A desktop robot needs a head that gives it a face and that people will push and lean on.

- It stands on a flat bar 12 mm deep and 2.5 mm thick. Datum: the bar's top, at mid-depth, midway between two screws.
- The screws are M2.5 x 6, come from below at ±3.9 mm, and reach 3.5 mm above the bar.
- Round each screw the bar has a 4.2 mm recess, 0.9 mm deep, for locating the head.
- A charging plug comes down behind it. Keep within 7.7 mm behind mid-depth.
- Height above the bar: 45 mm at most.
- Load: 50 N at the top, downward or backward.
- It must read as a face from front and back, and suit a machining shop with no moulds.
- Quantity: 1,500 a year.

A flat profile with windows right through shows the same face from both sides and needs only an end mill. I cut it from 6061-T6, 10 mm thick, half from each face, then clamp it foot up to mill the pilots, round the foot's edges and drill and tap the threads, then anodise it. Half the thickness is 5 mm, which clears the plug.

The head is 28.0 mm wide and 29.1 mm high under a round crown, with two eyes and a mouth. It stands on a forked neck 13.4 mm wide, one screw in each leg.

Pilots of 4.1 mm, 0.8 mm long, surround the threads and sit in the bar's recesses, so the head comes out square without a jig. Each screw has 4.3 mm of thread.

A backward push tips the head about the rear edge of its foot, 4 mm from the screws: 50 x 29.1/4 = 364 N, or 182 N a screw. On 3.4 mm² that is 54 MPa.

The part in FreeCAD (millimetres):

```python
"""Head. The origin is the brief's datum; up is +Y and the bar's depth runs along Z."""

import FreeCAD as App
import Part
from FreeCAD import Vector

LEAD_IN = 0.3
FINE_CORNER = 0.8
PITCH = {1.6: 0.35, 2: 0.4, 2.5: 0.45, 3: 0.5}
SOCKET_PLAY = 0.1
HEAD_T, CROWN_R, CROWN_Z, EYE_R = 10, 11.5, 17.6, 10.3
CHEEK = [(6.7, 0), (6.7, 6.5), (10.8, 6.5), (11.6, 8.5), (14.1, 10.2), (12.5, 17.2), (11.5, 18.4)]
EYE = [(3.6, 29), (3.2, 17.6), (12, 20.6), (12, 29)]
MOUTH, MOUTH_ARCH = [(2.9, 11.1), (3.8, 12.5), (12, 11.4), (11.2, 14.8)], 15.3
FORK_W, FORK_H, NECK_R = 3.5, 7.6, 1
HEAD_SCREW_PITCH, HEAD_THREAD = 7.8, 5.1
PILOT_HOLE_D, PILOT_L = 4.2, 0.8  # a pilot round each thread sits in the bar's recess and squares the head
PILOT_D = PILOT_HOLE_D - SOCKET_PLAY


def corners(solid):
    """The edges along Z at which the outline of a plate kinks."""
    return [e for e in solid.Edges if e.BoundBox.ZLength > HEAD_T / 2]


def arched_plate(points, arch, thickness):
    """A plate centred on z = 0; an arc through (0, arch) closes its outline."""
    points = [Vector(x, y, -thickness / 2) for x, y in points]
    arc = Part.Arc(points[-1], Vector(0, arch, -thickness / 2), points[0])
    outline = Part.Wire(Part.makePolygon(points).Edges + [arc.toShape()])
    return Part.Face(outline).extrude(Vector(0, 0, thickness))


def tapped_hole(d, depth):
    """A blind thread from z = 0 down; its core hole goes two pitches further."""
    down = Vector(0, 0, -1)
    thread = Part.makeCylinder(d / 2, depth, Vector(0, 0, 0), down)
    core = Part.makeCylinder((d - PITCH[d]) / 2, depth + 2 * PITCH[d], Vector(0, 0, 0), down)
    return thread.fuse(core).removeSplitter()


def head_plate():
    fork = [(-FORK_W / 2, 0), (-FORK_W / 2, FORK_H), (FORK_W / 2, FORK_H), (FORK_W / 2, 0)]
    points = [(-x, y) for x, y in reversed(CHEEK)] + fork + CHEEK
    plate = arched_plate(points, CROWN_Z + CROWN_R, HEAD_T)
    return plate.makeFillet(FINE_CORNER, [e for e in corners(plate) if e.CenterOfMass.y > 1e-4])


def head_windows():
    points = [Vector(x, y, -HEAD_T) for x, y in EYE]
    eye = Part.Face(Part.makePolygon(points + points[:1])).extrude(Vector(0, 0, 2 * HEAD_T))
    eye = eye.common(Part.makeCylinder(EYE_R, 2 * HEAD_T, Vector(0, CROWN_Z, -HEAD_T)))
    eye = eye.makeFillet(FINE_CORNER, corners(eye))
    mouth = arched_plate([(-x, y) for x, y in reversed(MOUTH)] + MOUTH, MOUTH_ARCH, 2 * HEAD_T)
    mouth = mouth.makeFillet(FINE_CORNER, corners(mouth))
    return [eye, eye.mirror(Vector(0, 0, 0), Vector(1, 0, 0)), mouth]


def head_pilot(x):
    pilot = Part.makeCylinder(PILOT_D / 2, PILOT_L, Vector(x, 0, 0), Vector(0, -1, 0))
    return pilot.makeChamfer(LEAD_IN, [e for e in pilot.Edges if abs(e.CenterOfMass.y + PILOT_L) < 1e-4])


screws = [-HEAD_SCREW_PITCH / 2, HEAD_SCREW_PITCH / 2]

head = head_plate()
neck = [e for e in head.Edges if abs(e.CenterOfMass.y) < 1e-4 and e.BoundBox.XLength > 1]
head = head.makeFillet(NECK_R, neck)
head = head.fuse([head_pilot(x) for x in screws]).removeSplitter()
head = head.cut(head_windows())

hole = tapped_hole(2.5, HEAD_THREAD)
upward = App.Rotation(Vector(1, 0, 0), 90)
holes = [hole.transformed(App.Placement(Vector(x, -PILOT_L, 0), upward).toMatrix()) for x in screws]
head = head.cut(holes)

result = head
Part.show(result)
```
